- One of two pins on which a dredging head swings up and down, 20° in all.
- Lugs: two 304 plates, 10 mm thick, reamed to 20 mm in line, with 32 mm between them.
- Between them turns the head's arm, with a bronze bush 30 mm long and 20.12 mm in bore. The pin itself mustn't turn in the lugs.
- Access is from one side only, through a 48.6 mm hole in a plate whose face stands 14 mm from the first lug.
- The far end is open for a tool, and takes a washer 28 mm across.
- Load: up to 12 kN across the pin, from stuck-head lifting and driving into a wall together.
- Under water, with sand; 120 a year.

A pin that is put in through a hole and held from the far side wants a head at one end and a thread at the other. It is turned from 304 bar, which needs no plating that sand could wear off.

The shank is 19.94 mm, 0.06 mm under the reamed lugs, so it slides in by hand. The head is 28 mm across and 5 mm thick: it passes the access hole and leaves 9 mm before the plate.

From head to end the shank is 51.7 mm, 0.3 mm less than the lugs measure outside. An M8 bolt in the tapped end therefore clamps washer, lugs and head together, and the motion stays in the bronze. The thread is 16 mm deep.

At 12 kN, spread over the bush and carried at the lugs' middles, the pin bends with 81 N m and sees 104 MPa. The bush bears 20 MPa.

The part in FreeCAD (millimetres):

```python
"""Pivot pin."""

import math
import FreeCAD as App
import Part
from FreeCAD import Vector

Z = Vector(0, 0, 1)
M8 = (8, 1.25, 6.8)
DRILL_POINT = 118
PIN_SLIP = 0.06
PIN_HEAD, PIN_SHORT = 8, 0.3  # a pin's shank is PIN_SHORT shorter than its lugs measure outside, so that its bolt clamps them
PIVOT_D = 20
PIVOT_LUG_T = 10
BOSS_L = 30


def drill_point(d):
    return d / 2 / math.tan(math.radians(DRILL_POINT / 2))


def tapped(start, along, thread, depth):
    """The cutter of a tapped hole, with its drilled core and drill point."""
    d, pitch, drill = thread
    drill_depth = math.ceil(depth + 1.6 * pitch)
    thread_bore = Part.makeCylinder(d / 2, depth, start, along)
    core = Part.makeCylinder(drill / 2, drill_depth, start, along)
    point = Part.makeCone(drill / 2, 0, drill_point(drill), start + along * drill_depth, along)
    return thread_bore.multiFuse([core, point]).removeSplitter()


PIVOT_GRIP = BOSS_L + 2 + 2 * PIVOT_LUG_T
d = PIVOT_D
grip = PIVOT_GRIP

shank, end = d - PIN_SLIP, grip - PIN_SHORT
head_r, shank_r = (d + PIN_HEAD) / 2, shank / 2

head_chamfer = Part.makeCone(head_r - 1, head_r, 1, Vector(0, 0, -5))
head = Part.makeCylinder(head_r, 4, Vector(0, 0, -4))
body = Part.makeCylinder(shank_r, end - 0.8)
end_chamfer = Part.makeCone(shank_r, shank_r - 0.8, 0.8, Vector(0, 0, end - 0.8))
part = head.multiFuse([head_chamfer, body, end_chamfer]).removeSplitter()

part = part.cut(tapped(Vector(0, 0, end), -Z, M8, 16))

result = part.removeSplitter()
Part.show(result)
```
